A robot dinosaur's tail starts with a hollow segment in two shells, and this is the lower one. Measure x backward from the tail's pivot and z up from the underside of the driven tongue, 12 mm wide and 3 mm thick, that carries the tail. The shells meet on a slope from z 1.5 at x 13.5 to z 12.5 at x 77. The segment is rounded at both ends, 49 mm wide at x 26 and 37.5 mm at x 71. A 2.2 mm screw at x 32 must clamp the tongue against the upper shell. At x 68 the upper shell's 7 mm boss ends at z 12.25; a link with a 7.2 mm bore turns on it, 12° either way, and must not drop off. Also at x 68, a trim disc on each side has a 4 mm peg that sits in the seam, half in each shell. A hand may push with 5 N at the tail's tip, x 210. We make 100,000 toys a year.

The two screws do different work, so their pillars differ. The front pillar, 7 mm thick, ends at z 0 and presses the tongue against the upper shell, so tongue and segment move as one. With 5 N at the tip this joint sees 5 × 178 = 890 N mm, and a notch in the segment's nose therefore holds the tongue a second time.

The rear pillar meets the upper boss and must leave the link free. It is 9.2 mm thick, so it laps 1 mm under the link's 7.2 mm bore all round and keeps it on without clamping it.

Both screws go in from below, where they are out of sight, in wells 4.8 mm wide with 1.6 mm of plastic under their heads.

The shell is black ABS, 1.8 mm thick. Its sides lean outward to the joint, and wells and pillars point straight down, so a two-part mould is enough.

The model, in build123d:

```python
"""Tail root bottom.

X runs backward from the tail's pivot. Z is the height above the ground: the tongue's underside, z 0 in the brief, lies at Z = 207.5.
"""

import math
from bisect import bisect
from functools import cache
from itertools import accumulate
from build123d import *

WALL = 1.8
SKIN = 1.4  # panels that lie on a shell, and small cases
SEAM = 0.1  # glue gap, and the play of trapped pieces
RIB = 1.3
LEAD = 0.4  # the lead-in of a socket or a peg
LINE_W, LINE_DEPTH = 0.6, 0.4  # panel lines
DRAFT = math.tan(math.radians(0.7))
LEAN = math.tan(math.radians(2))  # of a sculpted shell at its parting line
CLEAR = 2.9
WELL = 5.6
BOSS = 5.5
PILLAR = 8
SMALL_PILOT = 1.7
SMALL_CLEAR = 2.5
SMALL_WELL = 4.8
SMALL_BOSS = 4.8
SEAT = 1.6  # plastic under a screw's head
PEG = 4
TONGUE_Z = 207.5
TONGUE_T = 3
TONGUE_W = 12
TONGUE_HOLE = 32
SPINE_W, SPINE_H = 3.2, 8  # the rib on the tongue that carries the tail
TAIL_PLAY = 12
TAIL_JOINTS = 68, 131
TAIL = ([(13.5, 189, 243, 209, 26, 2.6, 3), (45, 202.5, 244, 214.5, 22, 2.6, 3), (77, 210, 244, 220, 18, 2.6, 3)],
        [(78.3, 211, 244, 222, 17.5, 2.6, 3), (105, 214, 241.5, 222, 15, 2.6, 3), (138, 213.5, 236, 222, 12, 2.6, 3)],
        [(139, 213, 235.5, 223, 12, 2.6, 3), (172, 208, 226.5, 215.5, 9, 2.6, 3), (210, 202, 211.5, 207, 5.5, 2.6, 3)])
TAIL_ENDS = ((13, 2, 4), (6, 2, 4)), ((7, 2, 4), (5, 2, 4)), ((5, 2, 4), (5, 2.5, 2.5))
TAIL_WALLS = WALL, WALL, SKIN
TAIL_COLLARS = 26, 87, 146  # the lines behind the segments' noses
TAIL_STUDS = (61, 23, 12, 4), (123, 20, 10, 3)  # place, length, width, height
HINGE_L, HINGE_W, HINGE_T, HINGE_Z, HINGE_H, HINGE_PIVOT = 20, 8, 2.4, (219.8, 221.2), (13, 7.5), (7, BOSS)  # the links between the segments
CUT, KEEP = Mode.SUBTRACT, Mode.INTERSECT


def oblong(x0, y0, x1, y1, radius=0):
    return [(x0, y0, radius), (x1, y0, radius), (x1, y1, radius), (x0, y1, radius)]


def outline(points, z=0, inset=0):
    """A closed outline through corners (x, y, radius), anticlockwise, drawn in by inset."""
    spots = [Vector(p[0], p[1], z) for p in points]
    ways = [(b - a).normalized() for a, b in zip(spots, spots[1:] + spots[:1])]
    corners = []
    for point, spot, before, after in zip(points, spots, ways[-1:] + ways, ways):
        turn = math.atan2(before.cross(after).Z, before.dot(after))
        inward = Vector(0, 0, 1).cross(before + after).normalized()
        spot += inward * (inset / math.cos(turn / 2))
        if len(point) > 2 and point[2]:
            radius = max(point[2] - math.copysign(1, turn) * inset, 0.3)
            reach = radius * math.tan(abs(turn) / 2)
            corners.append((spot - before * reach, spot + inward * math.copysign(radius / math.cos(turn / 2) - radius, turn), spot + after * reach))
        else:
            corners.append((spot,))
    edges = []
    for corner, following in zip(corners, corners[1:] + corners[:1]):
        if len(corner) == 3:
            edges.append(Edge.make_three_point_arc(*corner))
        edges.append(Edge.make_line(corner[-1], following[0]))
    return Wire(edges)


def slab(points, *levels):
    """An outline lofted straight through levels (z, inset): draft, chamfers and steps."""
    return Solid.make_loft([outline(points, z, inset) for z, inset in levels], ruled=True)


def drafted(points, z0, z1, inset=0, slope=DRAFT):
    """An outline at z0 that grows toward z1; a negative slope shrinks it."""
    return slab(points, (z0, inset), (z1, inset - slope * abs(z1 - z0)))


def prism(points, z0, z1, inset=0):
    return Solid.extrude(Face(outline(points, z0, inset)), (0, 0, z1 - z0))


def post(at, d, z0, z1, slope=DRAFT):
    """A round boss or core pin, d across at z0, that grows toward z1."""
    base, high = Plane((*at, z0), z_dir=(0, 0, z1 - z0)), abs(z1 - z0)
    return Solid.make_cone(d / 2, d / 2 + slope * high, high, base) if slope else Solid.make_cylinder(d / 2, high, base)


def bore(at, d, z0, z1):
    return post(at, d, z0, z1, 0)


def socket(at, d, z0, z1, slope=0, lead=LEAD):
    """A hole from its mouth at z0, with a lead-in; it narrows by slope."""
    r, way = d / 2, math.copysign(1, z1 - z0)
    return Pos(*at) * turned([(0, z0), (r + lead, z0), (r, z0 + way * abs(lead)), (r - slope * abs(z1 - z0), z1), (0, z1)])


def peg(at, d, z0, z1, slope=DRAFT):
    """A post with a lead-in at its tip, z0."""
    return socket(at, d, z0, z1, -slope, -LEAD)


def pilot(at, d, z0, z1):
    """A screw's pilot hole from its mouth at z0, drafted about its size."""
    return socket(at, d + 0.1, z0, z1, DRAFT, 0.3)


def below(z=0, size=900):
    return Solid.make_box(size, size, size, Plane((-size / 2, -size / 2, z - size)))


def turned(profile):
    """A profile (radius, z) revolved about Z."""
    return Solid.revolve(Face(Wire.make_polygon([(r, 0, z) for r, z in profile])), 360, Axis.Z)


def panel_line(points, floor, z0, z1):
    """The groove that a line through points cuts in a skin, down to the body floor."""
    spots = [Vector(p) for p in points]
    sides = [Vector(0, 0, 1).cross(b - a).normalized() for a, b in zip(spots, spots[1:])]
    aside = [(a + b).normalized() * LINE_W / 2 for a, b in zip(sides[:1] + sides, sides + sides[-1:])]
    edge = [p - d for p, d in zip(spots, aside)] + [p + d for p, d in zip(spots, aside)][::-1]
    return drafted([(p.X, p.Y) for p in edge], z0, z1, 0.2).cut(floor)


def fair(rows, x):
    """The sizes at x, and their slopes, on smooth curves through the rows that never overshoot them."""
    k = min(max(bisect([r[0] for r in rows], x) - 1, 0), len(rows) - 2)
    step = rows[k + 1][0] - rows[k][0]
    t, sizes, slopes = (x - rows[k][0]) / step, [], []
    for i in range(1, len(rows[0])):
        rates = [(b[i] - a[i]) / (b[0] - a[0]) for a, b in zip(rows, rows[1:])]
        p, q = (2 * u * v / (u + v) if u * v > 0 else 0 for u, v in ((rates[max(k - 1, 0)], rates[k]), (rates[k], rates[min(k + 1, len(rates) - 1)])))
        square, cube = 3 * rates[k] - 2 * p - q, p + q - 2 * rates[k]
        sizes.append(rows[k][i] + step * t * (p + t * (square + t * cube)))
        slopes.append(p + t * (2 * square + 3 * t * cube))
    return sizes, slopes


def stations(rows, ends, wall):
    """The sections of a sculpted body, wall inside its skin, closer together where it turns."""
    first, last = (r[0] + way * (wall if end else -wall) for r, way, end in zip((rows[0], rows[-1]), (1, -1), ends))
    fine = []
    for k in range(8, 393):
        x = first + (last - first) * (1 - math.cos(math.pi * k / 400)) / 2
        (bottom, top, level, half, *full), slope = fair(rows, x)
        down, up, half = (size - wall * math.hypot(1, slope[i]) for size, i in ((level - bottom, 0), (top - level, 1), (half, 3)))
        tilt = 0
        for end, inside, way in zip(ends, (x - first, last - x), (1, -1)):
            if end and inside < end[0] - wall:
                u = 1 - inside / (end[0] - wall)
                across, high = ((1 - u ** power) ** (1 / power) for power in end[1:])
                down, up, half, tilt = down * high, up * high, half * across, way * u * LEAN
        fine.append((x, level, down, up, half, *full, tilt))
    gaps = [math.dist(a[:5], b[:5]) for a, b in zip(fine, fine[1:])]
    slants = [[math.atan2(b[j] - a[j], b[0] - a[0]) for j in (2, 3, 4)] for a, b in zip(fine, fine[1:])]
    pitch = [1 / max(16 / (last - first), min(3 * max(abs(p - q) for p, q in zip(a, b)) / gap, 0.7))
             for a, b, gap in zip(slants, slants[1:] + slants[-1:], gaps)]
    for order in (range(len(gaps)), range(len(gaps))[::-1]):  # the pitch changes gradually
        for i, j in zip(order, order[1:]):
            pitch[j] = min(pitch[j], pitch[i] + 0.18 * gaps[j])
    run = [0, *accumulate(gap / step for gap, step in zip(gaps, pitch))]
    count = math.ceil(run[-1])
    return [fine[min(bisect(run, run[-1] * k / count), len(fine) - 1) - (k == 0)] for k in range(count + 1)]


def quarter(wide, high, fullness, lean, past):
    """Poles (across, along the pull) of a quarter section, from just past the parting line to its crest."""
    k = (2 ** (-1 / fullness) - 0.5) / 0.375
    poles = [complex(wide, 0), complex(wide - min(lean * k * high, wide * (1 - k) / 2), k * high), complex(k * wide, high), complex(0, high)]
    for n in (3, 2, 1):
        poles[:n] = [a - past * (b - a) for a, b in zip(poles[:n], poles[1:])]
    return poles


def sculpt(rows, ends, wall=0, side=1, upright=False):
    """A smooth body along X, wall inside its skin (outside, if negative). side 1 or -1: that half and a little more; 0: whole.
    It is parted in its middle plane and Y is its height; or, upright, it is parted at its widest line and Z is its height."""
    wires, past = [], 0.06 + 0.015 * wall if side else 0
    sections = stations(rows, ends, wall)
    for i, (x, level, down, up, half, full_down, full_up, tilt) in enumerate(sections):
        a, b = sections[max(i - 1, 0)], sections[min(i + 1, len(sections) - 1)]
        lean = LEAN * min(math.hypot(1, max(abs(b[j] - a[j]) for j in ((4,) if upright else (2, 3))) / (b[0] - a[0])), 3)
        edges, rim = [], []
        for pull in [side] if side else [1, -1]:
            for hand in (pull, -pull):
                upper = (pull if upright else hand) > 0
                size, fullness = (up, full_up) if upper else (down, full_down)
                poles = quarter(half, size, fullness, lean, past) if upright else quarter(size, half, fullness, lean, past)
                points = [Vector(x + tilt * p.imag * abs(side), hand * p.real + level * (not upright), pull * p.imag + level * upright) for p in poles]
                edges.append(Edge.make_bezier(*(points if hand == pull else points[::-1])))
                rim.append(points[0])
        wires.append(Wire(edges + [Edge.make_line(rim[1], rim[0])] * abs(side)))
    return Solid.make_loft(wires)


def height_at(rows, x, y=0):
    """The height of a sculpted body's top at a place and a distance from its middle."""
    bottom, top, level, half, full_down, full_up = fair(rows, x)[0]
    return level + (top - level) * (1 - (y / half) ** full_up) ** (1 / full_up)


@cache
def tail_skin(n, wall=0, side=0):
    return sculpt(TAIL[n], TAIL_ENDS[n], wall, side, upright=True)


def screw_well(at, seat, out, well=WELL, clear=CLEAR):
    """The well of a screw whose head bears at seat, open toward out, and its clearance hole."""
    return [post(at, well, seat, out), bore(at, clear, seat - math.copysign(SEAT + 1, out - seat), seat)]


def seam_frame(n):
    """The plane in which a segment's halves meet."""
    first, last = TAIL[n][0], TAIL[n][-1]
    return Plane((first[0], 0, first[3]), x_dir=(last[0] - first[0], 0, last[3] - first[3]), z_dir=(first[3] - last[3], 0, last[0] - first[0])).location


def tail_posts(n):
    """Place of each of a segment's screws, the heights at which the lower pillar ends, the upper boss ends and its shoulder lies, and that boss's size.
    The front screw clamps the link to the segment; the rear one closes a pivot on which the next link is free."""
    if n == 0:
        front = TONGUE_HOLE, TONGUE_Z, TONGUE_Z + TONGUE_T, TONGUE_Z + TONGUE_T + 3, SMALL_BOSS
    else:
        front = TAIL_JOINTS[n - 1] + HINGE_L, HINGE_Z[n - 1], HINGE_Z[n - 1] + SEAM, HINGE_Z[n - 1] + HINGE_H[n - 1], HINGE_PIVOT[n - 1]
    rear = [(x, z - SEAM / 2, z - SEAM / 2, z + high + SEAM, d) for x, z, high, d in zip(TAIL_JOINTS, HINGE_Z, HINGE_H, HINGE_PIVOT)]
    return [front, *rear[n:n + 1]]


def tail_disc_frame(n, hand):
    (_, _, level, half, _, _), slopes = fair(TAIL[n], TAIL_JOINTS[n])
    return Plane((TAIL_JOINTS[n], -hand * (half + SEAM), level), x_dir=(0, 0, 1), z_dir=(-slopes[3], -hand, 0)).location


def tail_slots(n):
    """The slot that holds the link in a segment's nose, the wedge in which the next link swings, and the discs' holes."""
    nose = TAIL[n][0][0]
    z, thick, wide, high = (TONGUE_Z, TONGUE_T, TONGUE_W, TONGUE_T + SPINE_H) if n == 0 else (HINGE_Z[n - 1], HINGE_T, HINGE_W, HINGE_H[n - 1])
    slots = [prism(oblong(nose - 1, -wide / 2 - SEAM, nose + 5, wide / 2 + SEAM), z - 0.2, z + thick + 0.2),
             drafted(oblong(nose - 1, -SPINE_W / 2 - SEAM, nose + 5, SPINE_W / 2 + SEAM), z + high + 0.2, z + 1)]
    if n < len(TAIL_JOINTS):
        x, z, end = TAIL_JOINTS[n], HINGE_Z[n], TAIL[n][-1][0] - TAIL_JOINTS[n] + 1
        side = lambda ahead, wide: ahead * math.tan(math.radians(TAIL_PLAY)) + wide / 2 / math.cos(math.radians(TAIL_PLAY))
        wedge = lambda wide: [(x + ahead, way * side(ahead, wide)) for ahead, way in ((4.4, -1), (end, -1), (end, 1), (4.4, 1))]
        slots += [prism(wedge(HINGE_W), z - 0.3, z + HINGE_T + 0.3), drafted(wedge(SPINE_W + 0.4), z + HINGE_H[n] + 0.3, z + 1)]
        slots += [tail_disc_frame(n, hand) * bore((0, 0), PEG + SEAM, -3.2, 0.5) for hand in (1, -1)]
    return slots


n = 0
side = -1

inside = tail_skin(n, SKIN / 2, side)
with BuildPart() as half:
    add(tail_skin(n, 0, side))
    add(seam_frame(n) * below(), mode=CUT if side > 0 else KEEP)
    add([tail_skin(n, TAIL_WALLS[n], side), *tail_slots(n)], mode=CUT)
    if side > 0:
        x = TAIL_COLLARS[n]
        add(panel_line([(x, -30), (x, 30)], tail_skin(n, LINE_DEPTH, side), fair(TAIL[n], x)[0][2] + 3, 260), mode=CUT)
    for x, low, high, shoulder, boss in tail_posts(n):
        if side > 0:
            add([post((x, 0), BOSS if x == TONGUE_HOLE else PILLAR, shoulder, 250) & inside, peg((x, 0), boss, high, shoulder)])
            if boss > BOSS:  # a rib across the shell takes the side load of the tail
                add(drafted(oblong(x - RIB / 2, -30, x + RIB / 2, 30), shoulder, 250, 0.1) & inside)
            add(pilot((x, 0), SMALL_PILOT, high, min(high + 18, height_at(TAIL[n], x) - 3)), mode=CUT)
        else:
            add([post((x, 0), boss + 2.2, low - 2, 180) & inside, bore((x, 0), boss + 2.2, low - 2, low)])
            add(screw_well((x, 0), low - SEAT, 180, SMALL_WELL, SMALL_CLEAR), mode=CUT)
    if side > 0 and n < len(TAIL_STUDS):
        x = TAIL_STUDS[n][0]
        add(bore((x, 0), PEG + SEAM, height_at(TAIL[n], x) - 3, 250), mode=CUT)

result = half.part
```
